A thruster's rotor has no shaft. It runs at its rim, in seawater, on one of these bearings at each end. Heights are from the rotor's mid-plane.

The rotor ends at 38 mm. Its journal is 216 mm across, from 28 to 38 mm, and its end face is unbroken between radii 96 and 108 mm; further in there are screw heads. The bearing sits in a nozzle with a 238 mm pocket, whose floor is at 46 mm, with two M3 threads on a radius of 113.8 mm, opposite each other. The stator ends at 30 mm. The water passage is 170 mm wide.

It takes 500 N of thrust, either end, at 1,900 rpm both ways round. The blades press the rotor onto a ring only while it turns counter-clockwise, seen from that ring's nozzle; the other way round they load the other ring. Half the thrusters stand upright, and there the rotor's weight, about 46 N in water, rests on the lower ring either way round. Cold and depth shrink the ring's radius by 0.35 mm, and the seats may be 0.12 mm out. 32 a year.

At a radius of 102 mm the rotor slides at 20 m/s, too fast for dry plastic, so the ring has to build a water film. Pressure is low: 500 N on about 7,000 mm² of pads is 0.07 MPa. Acetal runs well wet and turns cleanly from thick tube.

One L-shaped section takes both loads. Its bore leaves 0.6 mm of radial play, of which 0.47 can disappear. Its thrust face stands 0.3 mm off the rotor and covers only the unbroken track; inside a radius of 96 mm it steps back 1 mm, clear of the screws.

Twelve milled grooves, 5 mm wide, bring water to face and bore, and part the thrust face into twelve pads. From the middle of each groove the face rises by 0.03 mm over 10° to either side. Every pad therefore has a wedge at both edges.

On a fixed face, that would fail at depth. The wedge at a pad's leading edge lifts the rotor, but the one at its trailing edge sucks it back just as hard, since water at 150 bar can't turn to vapour there. The film would then carry none of the 500 N, and the ring would rub at 20 m/s. Leaving out the trailing wedge would cure that only one way round. When an upright thruster starts the other way, its rotor still lies on the lower ring, and the one wedge left would hold it there: a film that carries 500 N one way pulls as hard the other way, and harder the thinner it is.

So no fixed face will do, and each pad can rock. Pad and rib share the 7.7 mm between the face and the pocket's floor: the pad is 6.2 mm thick, and the rib across its middle is 3 mm wide and stands 1.5 mm high on the floor. A 2 mm slot parts the pad from the rim, but for a neck as wide as the rib, so the ring stays one piece. Lift at one edge and suction at the other tip each pad until the film narrows along it, whichever way the rotor turns.

Each pad then carries 42 N on about 0.015 mm of cold seawater. Wedges many times deeper than that film would waste most of its lift, so they are only 0.03 mm deep; under full load the pad's ends bend back by up to as much again. Face and wedges are milled last, in one setting with the ring clamped flat on its back, since pads that differ by more than the film don't share the load. The first pair must prove this under 500 N at 150 bar, both ways round, and show that the pocket's floor is flat enough for it.

Two M3 screws hold the ring, their heads sunk in 6.5 mm counterbores.

The model, in build123d:

```python
"""Pad ring. Water-lubricated bearing: the grooves leave twelve pads on its bore and on its thrust face, where each rises from its grooves and rocks on a rib."""

import math
from collections import namedtuple
from build123d import *

CLEARANCE = {3: 3.4, 4: 4.5, 5: 5.5, 6: 6.6, 8: 9, 10: 11, 16: 17.5}  # ISO 273 medium
TAP_DRILL = {(3, 0.5): 2.5, (4, 0.7): 3.3, (5, 0.8): 4.2, (6, 1): 5, (8, 1.25): 6.8, (10, 1.5): 8.5, (12, 1): 11, (16, 1.5): 14.5, (16, 2): 14, (20, 1.5): 18.5, (20, 2.5): 17.5, (36, 1.5): 34.5}
DRILL_POINT = 118
UP = (0, 0, 1)
EAST = (1, 0, 0)
Hole = namedtuple("Hole", "at along d deep through pitch thread cbore csk seat reamed", defaults=(True, 0, 0, 0, 0, 0, False))


def clear(spots, along, size, wall, cbore=0, seat=0):
    return [Hole(tuple(p), along, CLEARANCE[size], wall, cbore=cbore, seat=seat) for p in spots]


def polar(r, angle, z=0):
    return (r * math.cos(math.radians(angle)), r * math.sin(math.radians(angle)), z)


def circle(r, count, z, start=0):
    return [polar(r, start + 360 * k / count, z) for k in range(count)]


THROAT_R = 85
SLEEVE_H = 38
TRACK_R = 96
JOURNAL_R = 108
PAD_PLAY, PAD_FLOAT, PAD_RELIEF = 0.6, 0.3, 1  # of the radial play, 2 C and 150 bar take 0.35 and the nozzles' seats 0.12
PAD_R, PAD_Z, PAD_TOP, PADS, PAD_GROOVE, PAD_GROOVE_R = 119, 31.5, 46, 12, 5, 109.5
PAD_FACE, RAMP_ANGLE, RAMP_DEPTH = SLEEVE_H + PAD_FLOAT, 10, 0.03  # a wedge at both edges of each pad
PAD_BACK, PAD_RIB, PAD_SLOT = 44.5, 3, 2  # each thrust pad rocks on a rib across its middle; a slot parts it from the rim
PAD_BOLT_R = (JOURNAL_R + PAD_PLAY + PAD_R) / 2
PAD_HOLES = clear(circle(PAD_BOLT_R, 2, PAD_Z, 180 / PADS), UP, 3, PAD_TOP - PAD_Z, 6.5, 6.5)
C = 0.5  # edge break and lead-in
PAD_RING = [(JOURNAL_R + PAD_PLAY, PAD_Z, C), (PAD_R - 0.04, PAD_Z, C), (PAD_R - 0.04, PAD_TOP, 1), (THROAT_R, PAD_TOP, C), (THROAT_R, PAD_FACE + PAD_RELIEF, C),
            (TRACK_R, PAD_FACE + PAD_RELIEF), (TRACK_R, PAD_FACE), (JOURNAL_R + PAD_PLAY, PAD_FACE)]


def segments(points):
    """Lines (start, end) and arcs (start, end, centre) round an outline."""
    knots = []
    for k, p in enumerate(points):
        here = Vector(p[:2])
        back, on = ((Vector(q[:2]) - here).normalized() for q in (points[k - 1], points[(k + 1) % len(points)]))
        half = math.acos(max(-1, min(1, back.dot(on)))) / 2
        leg = p[3] / math.tan(half) if len(p) > 3 else p[2] if len(p) > 2 else 0
        knots.append((here + back * leg, here + on * leg, *([here + (back + on).normalized() * (p[3] / math.sin(half))] if len(p) > 3 else [])))
    runs = [run for k, knot in enumerate(knots) for run in (knot, (knot[1], knots[(k + 1) % len(knots)][0]))]
    return [run for run in runs if (run[0] - run[1]).length > 1e-6]


def outline(points, plane=Plane.XY):
    edges = []
    for a, b, *centre in segments(points):
        middle = centre and centre[0] + ((a + b) / 2 - centre[0]).normalized() * (a - centre[0]).length
        edges.append(Edge.make_three_point_arc(a, middle, b) if centre else Edge.make_line(a, b))
    return plane.location * Face(Wire(edges))


def turn(section, mode=Mode.ADD):
    revolve(outline(section, Plane.XZ), Axis.Z, mode=mode)


def drill(holes):
    """Drills, taps, counterbores and countersinks; threads stay plain at their major diameter."""
    cutters = []
    for h in holes:
        r, core = h.d / 2, (TAP_DRILL[h.d, h.pitch] if h.pitch else h.d) / 2
        above = 0 if h.csk else -1.5
        mouth = [(h.cbore / 2, above), (h.cbore / 2, h.seat), (r, h.seat)] if h.cbore else [(h.csk / 2, 0), (r, h.csk / 2 - r)] if h.csk else [(r, above)]
        shank = [(r, h.thread), (core, h.thread), (core, h.deep)] if 0 < h.thread < h.deep else [(r, h.deep)]
        point = 0 if h.through else core / math.tan(math.radians(DRILL_POINT / 2))
        cutter = Solid.revolve(outline([(0, above), *mouth, *shank, (0, h.deep + point)], Plane.XZ), 360, Axis.Z)
        cutters.append(cutter.moved(Plane(h.at, z_dir=h.along).location))
    add(cutters, mode=Mode.SUBTRACT)


run_out = 2 * polar((TRACK_R + JOURNAL_R) / 2, RAMP_ANGLE)[1]
with BuildPart() as wedge:
    extrude(outline([(-run_out, PAD_FACE - RAMP_DEPTH), (run_out, PAD_FACE - RAMP_DEPTH), (0, PAD_FACE + RAMP_DEPTH)], Plane.YZ.offset(THROAT_R)), PAD_R - THROAT_R, EAST)
    Cylinder(JOURNAL_R + PAD_PLAY / 2, 2 * PAD_TOP, mode=Mode.INTERSECT)
with BuildPart() as gap:  # the room behind and outside the thrust pads, but for their ribs and necks
    turn([(THROAT_R - 1, PAD_BACK), (JOURNAL_R, PAD_BACK), (JOURNAL_R, SLEEVE_H), (JOURNAL_R + PAD_SLOT, SLEEVE_H), (JOURNAL_R + PAD_SLOT, PAD_TOP + 1), (THROAT_R - 1, PAD_TOP + 1)])
    with PolarLocations(THROAT_R - 2, PADS, 180 / PADS):
        Box(PAD_R - THROAT_R, PAD_RIB, 3 * PAD_TOP, align=(Align.MIN, Align.CENTER, Align.CENTER), mode=Mode.SUBTRACT)
with BuildPart() as piece:
    turn(PAD_RING)
    with BuildSketch(Plane.XY.offset(PAD_TOP)):
        with PolarLocations((THROAT_R - 5 + PAD_GROOVE_R) / 2, PADS):
            SlotCenterToCenter(PAD_GROOVE_R - THROAT_R + 5, PAD_GROOVE)
    extrude(amount=-PAD_TOP, mode=Mode.SUBTRACT)
    add(gap.part.solids(), mode=Mode.SUBTRACT)
    with PolarLocations(0, PADS):
        add(wedge.part, mode=Mode.SUBTRACT)
    drill(PAD_HOLES)

result = piece.part
```
